The chassis of a greenhouse rail car ends in a cross beam, from which a rider's platform hangs forward. x is measured from the platform's middle, z from the beam's mid-height.

- Two side beams, 80 mm wide and 160 mm high, are welded to its rear face at x = -515 and +635, flush above and below.
- Platform plates, 100 x 160 mm, clamp it front and back, centred at x = ±880. M10 bolts pass at x = ±850, z = -62 and +36, and at x = ±900, z = +36.
- Each pair of plates can bring a twist of 1.8 kN m and 2.2 kN downward.
- Pipe clamps on the front face: pairs of M6 screws 40 mm apart about x = -980, -75 and +790, at z = +38.
- A post stands from x = +930 outward. A cabinet frame stands on top of the beam.
- A gearbox's torque bracket is fixed to the rear face at x = -260, z = -30, and brings up to 0.7 kN.
- Wet air and fertiliser, inside and out.
- 12 a year.

Twist governs here, so the section must be closed. An 80 x 160 x 6 tube encloses 74 x 154 mm at mid-wall, and 1.8 kN m then gives only about 13 MPa of shear. An open channel of that size would wind up under a rider's step.

The 160 mm height matches the side beams, so their ends weld on flush. S235 tube is sawn square from x = -1,030 to +925, which stops 5 mm short of the post.

Hot-dip zinc protects the inside too, and that needs openings. The beam's own ends stay open in the bath and are plugged later. Four 50 mm holes in the rear face, two behind each side beam, let zinc and air through into those beams; the welded ends cover them.

The six M10 holes are drilled 11 mm through both walls. The M6 clamp screws thread straight into the 6 mm front wall.

The model, in CadQuery:

```python
"""Front beam."""

import cadquery as cq

SIDES = (-1, 1)
CLEAR = {3: 3.4, 4: 4.5, 5: 5.5, 6: 6.6, 8: 9, 10: 11, 12: 13.5, 16: 17.5, 20: 22}  # ISO 273, medium
BEAM_VENT_D = 50
RAIL_X, STRIP_X = -610, 730
GAUGE_X = (RAIL_X + STRIP_X) / 2
TRACK_T = 10
WHEEL_D = 200
AXLE_Z = TRACK_T + WHEEL_D / 2
PILLOW_H = 47.6
BEAM_OFF = 575  # side beams and inner bearings, from the middle of the track
PAD, SHIM_T, SHIMS = (70, 200, 20), 0.8, 3  # shims come out or go in until all four wheels bear across their treads
BEAM_W, BEAM_H, BEAM_WALL = 80, 160, 6
BEAM_X = [GAUGE_X + s * BEAM_OFF for s in SIDES]
CHASSIS_Z = AXLE_Z + PILLOW_H + SHIMS * SHIM_T + PAD[2]
BEAM_Z = CHASSIS_Z + BEAM_H / 2
FRONT_Y = 900
FRONT_BEAM_X = (-1030, 925)
RIM_PLATE_T = 15
RIM_BOLT_D, RIM_BOLT_L = 10, 130
RIM_BOLTS = [(s * x, z - BEAM_Z) for s in SIDES for x, z in ((850, 198), (850, 296), (900, 296))]
STAND_Y = FRONT_Y + BEAM_W / 2
CLAMP = (70, 60, 56)
CLAMP_X = (-980, -75, 790)
CLAMP_BOLT_D, CLAMP_BOLT_L = 6, 70
CLAMP_BOLTS = [(x + s * 20, 298 - BEAM_Z) for x in CLAMP_X for s in SIDES]


def tube(w, h, wall, span):
    """Cold-formed tube to EN 10219 about an axis."""
    section = cq.Workplane("YZ", origin=(span[0], 0, 0))
    length = span[1] - span[0]
    outside = section.rect(w, h).extrude(length).edges("|X").fillet(2 * wall)
    inside = section.rect(w - 2 * wall, h - 2 * wall).extrude(length).edges("|X").fillet(wall)
    return outside.cut(inside)


def bolt_holes(d, length, head_y, points):
    """Holes for screws whose heads bear at head_y and look along -Y."""
    return (
        cq.Workplane("XZ", origin=(0, head_y - STAND_Y, 0))
        .pushPoints(points)
        .circle(d / 2)
        .extrude(-length)
    )


def beam_vents(side):
    """Open the side beams' ends into this beam, whose own ends are open in the bath."""
    return (
        cq.Workplane("XZ", origin=(0, side * BEAM_W / 2, 0))
        .pushPoints([(x, s * BEAM_H / 4) for x in BEAM_X for s in SIDES])
        .circle(BEAM_VENT_D / 2)
        .extrude(side * 1.5 * BEAM_WALL)
    )


beam = (
    tube(BEAM_W, BEAM_H, BEAM_WALL, FRONT_BEAM_X)
    .cut(beam_vents(1))
    .cut(bolt_holes(CLAMP_BOLT_D, CLAMP_BOLT_L + CLAMP_BOLT_D, FRONT_Y - CLAMP[1], CLAMP_BOLTS))
    .cut(bolt_holes(CLEAR[RIM_BOLT_D], RIM_BOLT_L + RIM_BOLT_D, FRONT_Y - RIM_PLATE_T, RIM_BOLTS))
)

result = beam
```
